The hand that cranks a car jack holds a sleeve that must spin on a 9 mm painted steel rod. Measured from the centreline of the crank's arm, the rod is still bending until 10.5 mm and straight from there on; at 86.3 mm come two steel lugs, 13.5 mm across, which are formed after the sleeve is on. The hand pushes sideways with about 110 N, often wet or gloved, for up to 90 turns at a time. The sleeve should be easy to find at the roadside at night. It is stored next to the rod with only 20 mm of height to spare for its diameter. We make 100,000 a year and want it cheap.

Polypropylene slides well on painted steel, needs no grease and moulds cheaply; yellow makes it easy to see. The sleeve is 18 mm in diameter and 78 mm long, which fills a palm. With its mouth 8 mm from the arm's centreline, it leaves about 0.45 mm of play to the lugs, as its far end is slightly conical and so a little lower at the hole's edge.

A solid wall down to the rod would be thick and would sink as it cools. So the bore is cored to 13 mm, and six ribs reach in to the rod. At the far end a 3 mm wall with a 9.3 mm hole runs on the rod and meets the lugs.

The core draws out of the near end with half a degree of draft. The room between the ribs therefore widens from 9.4 to 10.7 mm, which lets the mouth sit over the start of the rod's bend.

Outside, 24 fine flutes between two plain bands give the wet hand some hold. They are only 0.15 mm deep, so a mould in two halves can release them.

CAD program (FreeCAD, mm):

```python
"""Grip, along Z from its mouth, which sits 8 mm from the centreline of the crank's arm."""

import FreeCAD as App
import Part
from FreeCAD import Vector
from math import asin, atan2, cos, degrees, hypot, radians, sin, tan

GRIP_D = 18
GRIP_L = 78
GRIP_BAND, GRIP_GROOVE, GRIP_CROWN, FLUTES, FLUTE_H = 11, 0.5, 0.3, 24, (0.05, 0.2)  # FLUTE_H: crests and roots, under the bands
GRIP_BORE, GRIP_EYE, GRIP_HOLE, GRIP_END, GRIP_RIBS, GRIP_RIB_T, DRAFT = 13, 9.3, 9.4, 3, 6, 2.2, 0.5  # cored inside


def polar(r, angle):
    return r * cos(radians(angle)), r * sin(radians(angle))


def grip_core():
    """The room inside the grip: a drafted bore with ribs that run on the rod."""
    depth = GRIP_L - GRIP_END
    pitch = 360 / GRIP_RIBS
    sections = []
    for z in (0, depth):
        grow = (depth - z) * tan(radians(DRAFT))
        bore = GRIP_BORE / 2 + grow
        tip = GRIP_HOLE / 2 + grow
        half = GRIP_RIB_T / 2 - grow
        root_angle = degrees(asin(half / bore))
        tip_r, tip_angle = hypot(tip, half), degrees(atan2(half, tip))
        edges = []
        for k in range(GRIP_RIBS):
            a = k * pitch
            rib = [
                Vector(*polar(bore, a - root_angle), z),
                Vector(*polar(tip_r, a - tip_angle), z),
                Vector(*polar(tip_r, a + tip_angle), z),
                Vector(*polar(bore, a + root_angle), z),
            ]
            middle = Vector(*polar(bore, a + pitch / 2), z)
            end = Vector(*polar(bore, a + pitch - root_angle), z)
            edges += [Part.LineSegment(p, q).toShape() for p, q in zip(rib, rib[1:])]
            edges.append(Part.Arc(rib[-1], middle, end).toShape())
        sections.append(Part.Wire(edges))
    core = Part.makeLoft(sections, True, True)
    eye = Part.makeCylinder(GRIP_EYE / 2, GRIP_END, Vector(0, 0, depth))
    return core.fuse(eye)


def grip_outside():
    r = GRIP_D / 2
    fillet = 1
    slope = atan2(GRIP_CROWN, r)
    x = r - fillet
    top = GRIP_L - x * GRIP_CROWN / r - fillet / cos(slope)  # centre of the upper fillet

    def on_fillet(z, angle):
        dx, dz = polar(fillet, angle)
        return Vector(x + dx, 0, z + dz)

    crown_angle = 90 - degrees(slope)
    foot, apex = Vector(0, 0, 0), Vector(0, 0, GRIP_L)
    low = [on_fillet(fillet, a) for a in (-90, -45, 0)]
    high = [on_fillet(top, a) for a in (0, crown_angle / 2, crown_angle)]
    profile = Part.Wire([
        Part.LineSegment(foot, low[0]).toShape(),
        Part.Arc(*low).toShape(),
        Part.LineSegment(low[2], high[0]).toShape(),
        Part.Arc(*high).toShape(),
        Part.LineSegment(high[2], apex).toShape(),
        Part.LineSegment(apex, foot).toShape(),
    ])
    body = Part.Face(profile).revolve(Vector(0, 0, 0), Vector(0, 0, 1), 360)

    length = GRIP_L - 2 * GRIP_BAND
    points = [Vector(*polar(r - FLUTE_H[k % 2], k * 180 / FLUTES), GRIP_BAND) for k in range(2 * FLUTES)]
    fluted = Part.Face(Part.makePolygon(points + points[:1])).extrude(Vector(0, 0, length))
    flutes = Part.makeCylinder(GRIP_D, length, Vector(0, 0, GRIP_BAND)).cut(fluted)
    body = body.cut(flutes)

    for z in (GRIP_BAND, GRIP_L - GRIP_BAND):
        body = body.cut(Part.makeTorus(r + GRIP_GROOVE, 2 * GRIP_GROOVE, Vector(0, 0, z)))
    return body


result = grip_outside().cut(grip_core())
Part.show(result)
```
